- Joins the front post of a folding bench to the spine's hinge, and stops the post at its open position.
- Datum: the pivot axis, which runs across the bench. "Forward" is along the spine, "up" is square to it.
- Spine: 38 mm wide, top face 19 mm up. Post: 42 mm square, upright, near face 26 mm forward.
- On the pivot is a 42.5 mm long sleeve, to be clamped endwise by an M10 bolt.
- An M8 stud stands 22 mm above the spine's top, 36 mm behind the pivot. A knob on a 28 mm washer clamps this part down there.
- A 6 mm detent pin crosses the spine 27 mm behind the pivot, level with it. It must lock the post both open and folded 76 degrees under the spine.
- Proof load: 2.1 kN on the foot, straight up from the floor, in a line up to 206 mm in front of the pivot, measured level.
- Above the spine, keep within 95 mm behind the pivot.
- Powder coated; 30,000 a year.

The foot's load turns the post so that anything reaching back over the spine is pressed down on it. That makes a natural stop, so I use a channel: its web lies on the spine and its cheeks carry the pivot. The web's rear edge is 80 mm behind the pivot, and bears 2.1 x 206 / 80, or 5.4 kN.

It is pressed from 4 mm S235, 43 mm wide inside. Even with the powder on, that passes over the sleeve, on which the bolt then draws it tight, and over the post. The web butts on the post, which sets the reach, and the cheeks run on along its sides for welding. Reliefs 8 mm wide end the bends there. At those necks the cheeks are 49 mm deep, and 365 N m gives about 115 MPa.

The stud must leave the web as the post swings, so its hole is a slot 10 mm wide, lengthened rearward. Each cheek has two 6.5 mm pin holes on a 27 mm radius, 76 degrees apart. They stay close to the pin, so that its ball catches behind them.

The part in FreeCAD (millimetres):

```python
"""Hinge bracket. Its web lies on the spine as the open stop, covers the hinge and butts on the post, which sets its reach; its cheeks go on over the post's sides.

The origin is on the spine's top, 236 mm behind the pivot; y runs forward and z up, so the pivot is at y = 236, z = -19."""

import FreeCAD as App
import Part
from FreeCAD import Vector
from math import cos, radians, sin

POST = 42
PLATE_CORNER = 5  # of the cheeks' lower corners
CHANNEL_W = POST + 1  # inside, between the cheeks
SPINE_W = 38
LOCK_AT = 200
CHEEK_TO = 302
CHEEK_TOP = 5
CHEEK_TIP = 3
PIVOT = 236
PIVOT_HOLE = 10.5
FOLD_LOCK, PIN_R, PIN_HOLE = 76, 27, 6.5  # a ring pin through the spine, PIN_R behind the pivot, locks it open and folded
PIN_PLACES = [(PIVOT - PIN_R * cos(radians(fold)), SPINE_W / 2 + PIN_R * sin(radians(fold))) for fold in (0, FOLD_LOCK)]  # in the cheeks: along, deep
BRACKET_T, WEB_FROM, WEB_TO, CHEEK_REAR, CHEEK_LOW, RELIEF, SLOT_FROM, SLOT_W = 4, 156, 262.1, 28, 57, 8, 182, 10

X = Vector(1, 0, 0)
Y = Vector(0, 1, 0)


def edges_along(shape, axis):
    """The shape's edges that run along the axis."""
    return [e for e in shape.Edges if abs(e.tangentAt(e.FirstParameter).dot(axis)) > 0.999]


def channel(width, thickness, start, end, depth):
    """A pressed channel, its web's inside on z = 0 and its flanges hanging down."""
    inside = Part.makeBox(width, end - start, depth, Vector(-width / 2, start, -depth))
    inside = inside.makeFillet(
        thickness, [e for e in edges_along(inside, Y) if e.CenterOfMass.z > -depth / 2]
    )
    outside = Part.makeBox(
        width + 2 * thickness, end - start, depth + thickness,
        Vector(-width / 2 - thickness, start, -depth),
    )
    outside = outside.makeFillet(
        2 * thickness, [e for e in edges_along(outside, Y) if e.CenterOfMass.z > -depth / 2]
    )
    return outside.cut(inside)


def cross_hole(y, z, diameter):
    """A cylinder along x, long enough to go through both cheeks."""
    return Part.makeCylinder(diameter / 2, 2 * POST, Vector(-POST, y, z), X)


outline = [
    Vector(CHANNEL_W / 2, y, z)
    for y, z in (
        (WEB_TO, -BRACKET_T),
        (WEB_FROM, -BRACKET_T),
        (WEB_FROM, -CHEEK_REAR),
        (PIVOT - PIN_R, -CHEEK_LOW),
        (CHEEK_TO, -CHEEK_LOW),
        (CHEEK_TO, CHEEK_TOP),
        (WEB_TO + RELIEF, CHEEK_TOP),
        (WEB_TO + RELIEF, -BRACKET_T),
    )
]
relief = Part.Arc(
    outline[-1],
    Vector(CHANNEL_W / 2, WEB_TO + RELIEF / 2, -BRACKET_T - RELIEF / 2),
    outline[0],
)
sides = [Part.LineSegment(a, b).toShape() for a, b in zip(outline, outline[1:])]
cheek = Part.Face(Part.Wire(sides + [relief.toShape()])).extrude(X * BRACKET_T)
cheek = cheek.makeFillet(
    PLATE_CORNER, [e for e in edges_along(cheek, X) if e.CenterOfMass.z < -2 * RELIEF]
)
cheek = cheek.makeFillet(
    CHEEK_TIP, [e for e in edges_along(cheek, X) if e.CenterOfMass.z > CHEEK_TOP - 0.01]
)

# the lock stud swings out through this slot
r = SLOT_W / 2
slot = Part.Face(Part.Wire([
    Part.LineSegment(Vector(r, SLOT_FROM, 0), Vector(r, LOCK_AT, 0)).toShape(),
    Part.Arc(Vector(r, LOCK_AT, 0), Vector(0, LOCK_AT + r, 0), Vector(-r, LOCK_AT, 0)).toShape(),
    Part.LineSegment(Vector(-r, LOCK_AT, 0), Vector(-r, SLOT_FROM, 0)).toShape(),
    Part.Arc(Vector(-r, SLOT_FROM, 0), Vector(0, SLOT_FROM - r, 0), Vector(r, SLOT_FROM, 0)).toShape(),
])).extrude(Vector(0, 0, BRACKET_T))
pivot_hole = cross_hole(PIVOT, -SPINE_W / 2, PIVOT_HOLE)
pin_holes = [cross_hole(y, -deep, PIN_HOLE) for y, deep in PIN_PLACES]

bracket = channel(CHANNEL_W, BRACKET_T, WEB_FROM, WEB_TO, RELIEF)
bracket = bracket.fuse(cheek).fuse(cheek.mirror(Vector(0, 0, 0), X))
for opening in [slot, pivot_hole] + pin_holes:
    bracket = bracket.cut(opening)

result = bracket.removeSplitter()
Part.show(result)
```
